- Job: press a rubber flap against the end of a mower deck, so that flying stones and cuttings cannot tear it off its bolts.
- Datum: the middle of the bolt row.
- Deck lip: upright steel sheet, 594 mm wide over the deck; its lower edge lies 14 mm below the row.
- Flap: 4 mm rubber, 594 mm wide, its top edge 14 mm above the row.
- Bolts: twelve M6 flange bolts at a pitch of 50.5 mm, with flanges of 14.2 mm.
- The part lies outside the flap, where hands and legs can brush it.
- Wet grass, stones, snow.
- Yearly need: 1,200.

Rubber under single bolt heads tears from hole to hole. A continuous strip spreads the clamping between the bolts.

I make it as wide as the flap, 594 mm, and 28 mm high, centred on the row. It then covers the flap's clamped band from its top edge to the lip's lower edge, and the flap bends below the metal.

The strip is 3 mm S235 sheet, cut flat by laser with its twelve holes in one run. The holes are 6.6 mm for M6. The end holes lie 19 mm from the ends, so the corners stay pressed down.

The corners have a radius of 2 mm, and the outer edges are broken by 0.3 mm, since people brush against them and powder coat holds poorly on a sharp edge.

The model, in OpenSCAD:

```openscad
// Clamp strip.

$fn = 96;

EDGE_BREAK = 0.3;  // brushed onto blanks too long for the tumbler, and drawn where a hand meets them
CLEAR_6 = 6.6;  // clearance hole
DECK_W = 594;
DECK_T = 3;
STRIP_H = 28;
CORNER_R = 2;
FLAP_BOLTS = 12;
FLAP_PITCH = 50.5;
eps = 0.01;

function flap_bolt_xs() =
    [for (k = [0 : FLAP_BOLTS - 1]) (k - (FLAP_BOLTS - 1) / 2) * FLAP_PITCH];

// A rounded corner post, with its edges broken at both ends.
module corner() {
    cylinder(r = CORNER_R - EDGE_BREAK, h = DECK_T);
    translate([0, 0, EDGE_BREAK])
        cylinder(r = CORNER_R, h = DECK_T - 2 * EDGE_BREAK);
}

module blank() {
    hull()
        for (x = [-1, 1], y = [-1, 1])
            translate([x * (DECK_W / 2 - CORNER_R), y * (STRIP_H / 2 - CORNER_R), 0])
                corner();
}

module strip() {
    rotate([90, 0, 0])
        difference() {
            blank();
            for (x = flap_bolt_xs())
                translate([x, 0, -eps])
                    cylinder(d = CLEAR_6, h = DECK_T + 2 * eps);
        }
}

strip();
```
